- Turns the right front knuckle when a tie rod pushes or pulls it.
- Datum: the kingpin's axis, with z = 0 at the knuckle's flat underside; x outboard, y to the rear.
- The kingpin, 20 mm thick, passes through.
- The knuckle has four M8 threads at x, y = ±15.5.
- The tie rod's ball lies on the upper side at x = -23.4, y = 76.5, held by an M10 screw from above.
- A fixed fork plate lies 10.3 mm below the knuckle and must not be touched while the wheel bears load. Shims above the knuckle set the 0.3 mm left under the arm, whatever the plate's true thickness; this is the knuckle's end play, so with the wheel lifted the arm settles on the fork.
- Rod force: up to 4 kN, roughly along x.
- Road spray and salt.
- Quantity: 300 a year.

Only 10.3 mm lies between knuckle and fork, so the arm is a flat 10 mm plate and its screws must not stand out below. Countersinks of 18 mm take M8 heads flush. A 21 mm hole clears the kingpin.

Laser-cut S355 gives the outline at once. The screw holes are then drilled and countersunk, and the eye is tapped M10, so no nut is needed underneath.

At the nearer pair of screws the rod bends the plate with 4,000 × 61 = 244 N m. Even if the countersinks are counted as full-depth holes, the 56 mm root stays near 140 MPa. From there the arm tapers to a rounded eye 37 mm wide. Zinc plating protects it without thickening it much in the narrow gap.

CAD program (build123d, mm):

```python
"""Steering arm right."""

import math
from build123d import *

KINGPIN_D = 20
ARM_T = 10
ARM_L, ARM_LEAN, ARM_ROOT, ARM_SCREWS, ARM_EYE = 80, 17, 56, 15.5, 15
ARM_TIP = (-ARM_L * math.sin(math.radians(ARM_LEAN)), ARM_L * math.cos(math.radians(ARM_LEAN)))
CLEAR = {3: 3.4, 4: 4.5, 5: 5.5, 6: 6.6, 8: 9, 10: 11, 12: 13.5}
DOWN = (Align.CENTER, Align.CENTER, Align.MAX)
UNDER = Rot(180, 0, 0)


def square(half):
    return [(x, y) for x in (-half, half) for y in (-half, half)]


def outline(points, radii=None, plane=Plane.XY):
    """A polygon whose corners are rounded by radii, a dictionary of corner number and radius."""
    with BuildSketch(plane) as sketch:
        Polygon(*points, align=None)
        for k, r in (radii or {}).items():
            fillet(sketch.vertices().sort_by_distance(points[k])[0], r)
    return sketch.sketch


def holes(places, d, depth):
    """Holes that go down from each place."""
    with Locations(*places):
        Cylinder(d / 2, depth, align=DOWN, mode=Mode.SUBTRACT)


ARM_SINK = 18

half, (x, y) = ARM_ROOT / 2, ARM_TIP
with BuildPart() as arm:
    with BuildSketch():
        add(outline([(-half, -half), (half, -half), (half, ARM_SCREWS), (x + ARM_EYE, y + ARM_EYE), (x - ARM_EYE, y + ARM_EYE), (x - ARM_EYE, y - ARM_EYE), (-half, y - 2 * ARM_EYE)], {0: 10, 1: 10, 2: 20, 3: ARM_EYE, 4: ARM_EYE - 1, 5: 20, 6: 10}))
    extrude(amount=-ARM_T)
    holes([(0, 0)], KINGPIN_D + 1, ARM_T)
    holes([ARM_TIP], 10, ARM_T)
    with Locations(*[Pos(x, y, -ARM_T) * UNDER for x, y in square(ARM_SCREWS)]):
        CounterSinkHole(CLEAR[8] / 2, ARM_SINK / 2, ARM_T, 90)

result = arm.part
```
